- Holds a lift motor on the end of a carbon arm. Datum: where the motor's vertical axis crosses the tube's axis; x outward, y sideways, z up.
- Tube: 130 mm outside, ending at x = 105. Inside it, tapped bars take M6 screws from both sides at x = ±35 and ±75.
- Motor stand: on a flat at z = 74, four M8 at (±24, ±22).
- Controller tray: on the same flat, two M5 at (−85, ±20).
- Lashing lug: on a flat at z = −74, two M5 at (50, 14) and (−50, −14).
- End cap: two M4 in the outer end face, at y = ±69.5.
- Loads: 2000 N up along the motor's axis, and 170 N m about it.
- Rain and spray; mass at the arm's end is costly.
- 12 a year.

Flats are wanted above, below and at both sides, so an octagon 148 mm across flats suits every neighbour. I bore 6061 tube to 130.2 mm and mill the eight flats, which makes all the seats true to one bore.

The wall is 8.9 mm at the middle of a flat. The motor's screws sit 22 mm off the centreline, where it has grown to 12.7 mm, so the M8 screws can grip over 10 mm, one and a quarter diameters.

The body is 210 mm long, centred under the motor, so thrust does not tip it along the arm. The outer side screws are 150 mm apart and take the 170 N m as a couple of 1.1 kN.

Windows 38 mm wide in the four sloping flats remove metal where nothing is fastened: two of 60 mm in each upper one, one of 116 mm in each lower one. The underside is cut back for 14 mm at the inboard end.

The part in build123d (millimetres):

```python
"""Tip clamp."""

import math
from build123d import *

CLEAR = {3: 3.4, 4: 4.5, 5: 5.5, 6: 6.6, 8: 9, 12: 13.5, 22: 22.4, 40: 40.5}  # clearance holes
LEAD = 0.5  # lead-in chamfer
ARM_TIP_D = 130
ARM_TIP = 105
CLAMP_AF, CLAMP_BORE, CLAMP_SCREW_XS = 148, ARM_TIP_D + 0.2, (-75, -35, 35, 75)
DECK = CLAMP_AF / 2
CLAMP_WINDOWS = {"upper": [(-42, 60), (42, 60)], "lower": [(0, 116)]}  # middle and length
WINDOW_W, WINDOW_R, CLAMP_WINDOW_DEPTH = 38, 9, 14
SCALLOP_L, SCALLOP_Z = 14, -44  # the clamp is cut back under its inboard end
PEDESTAL_SCREWS = [(x, y) for x in (-24, 24) for y in (-22, 22)]
LUG_SCREWS = [(50, 14), (-50, -14)]
TRAY_SCREW_X = -85
TRAY_SCREW_Y = 20
CAP_SCREW_Y = 69.5


def outline(corners, grow=0):
    """A face through corners (u, v) or (u, v, radius), grown all round."""
    points, turns = [Vector(*c[:2]) for c in corners], []
    for k, (corner, p) in enumerate(zip(corners, points)):
        a, b = (points[k - 1] - p).normalized(), (points[(k + 1) % len(points)] - p).normalized()
        half, r = math.radians(a.get_angle(b)) / 2, sum(corner[2:])
        turns.append((p + a * (r / math.tan(half)), p + (a + b).normalized() * (r / math.sin(half) - r), p + b * (r / math.tan(half))) if r else (p,))
    edges = [Edge.make_line(turns[k - 1][-1], t[0]) for k, t in enumerate(turns)] + [Edge.make_three_point_arc(*t) for t in turns if len(t) > 1]
    face = Face(Wire(edges).offset_2d(grow, Kind.INTERSECTION) if grow else Wire(edges))
    return face if face.normal_at().Z > 0 else -face


def drills(holes):
    """Cylinders for holes given as (mouth, direction, diameter, depth)."""
    return [Solid.make_cylinder(d / 2, depth + 1, Plane(Vector(at) - Vector(way).normalized(), z_dir=way)) for at, way, d, depth in holes]


UP = (0, 0, 1)
DOWN = (0, 0, -1)
LEFT = (1, 0, 0)
RIGHT = (-1, 0, 0)


def round_arm(x, angle, radius):
    """A plane that looks outward from the tube's axis; angle 0 is up."""
    way = Vector(UP).rotate(Axis.X, angle)
    return Plane(Vector(x, 0, 0) + way * radius, x_dir=LEFT, z_dir=way)


CLAMP_HOLES = [((x, side * DECK, 0), (0, -side, 0), CLEAR[6], 10) for x in CLAMP_SCREW_XS for side in (1, -1)]
CLAMP_TAPS = ([((x, y, DECK), DOWN, 8, 15) for x, y in PEDESTAL_SCREWS] + [((TRAY_SCREW_X, y, DECK), DOWN, 5, 14) for y in (TRAY_SCREW_Y, -TRAY_SCREW_Y)]
              + [((x, y, -DECK), UP, 5, 12) for x, y in LUG_SCREWS])
CLAMP_END_TAPS = [((ARM_TIP, y, 0), RIGHT, 4, 11) for y in (CAP_SCREW_Y, -CAP_SCREW_Y)]
CLAMP_END_DRILL = (3.3, 14)


def clamp_windows(row):
    with BuildSketch() as windows:
        for x, length in CLAMP_WINDOWS[row]:
            with Locations((x, 0)):
                RectangleRounded(length, WINDOW_W, WINDOW_R)
    return windows.sketch


def clamp_scallop(side=1):
    """Seen from the side (1), or from the other side and upside down (-1)."""
    end, sole = SCALLOP_L - ARM_TIP, -DECK - 14
    return outline([(x, side * z, WINDOW_R) for x, z in ((end, SCALLOP_Z), (end - 30, SCALLOP_Z), (end - 30, sole), (end, sole))])


with BuildPart() as clamp:
    with BuildSketch(Plane.YZ):
        RegularPolygon(DECK, 8, major_radius=False, rotation=22.5)
        Circle(CLAMP_BORE / 2, mode=Mode.SUBTRACT)
    extrude(amount=ARM_TIP, both=True)
    chamfer(clamp.edges().filter_by(GeomType.CIRCLE), LEAD)
    for angle, row in ((45, "upper"), (-45, "upper"), (135, "lower"), (-135, "lower")):
        extrude(round_arm(0, angle, DECK) * clamp_windows(row), amount=-CLAMP_WINDOW_DEPTH, mode=Mode.SUBTRACT)
    extrude(Plane.XZ * clamp_scallop(), amount=DECK, both=True, mode=Mode.SUBTRACT)
    add(drills(CLAMP_HOLES + CLAMP_TAPS + CLAMP_END_TAPS), mode=Mode.SUBTRACT)
    add(drills([(at, way, *CLAMP_END_DRILL) for at, way, _, _ in CLAMP_END_TAPS]), mode=Mode.SUBTRACT)

result = clamp.part
```
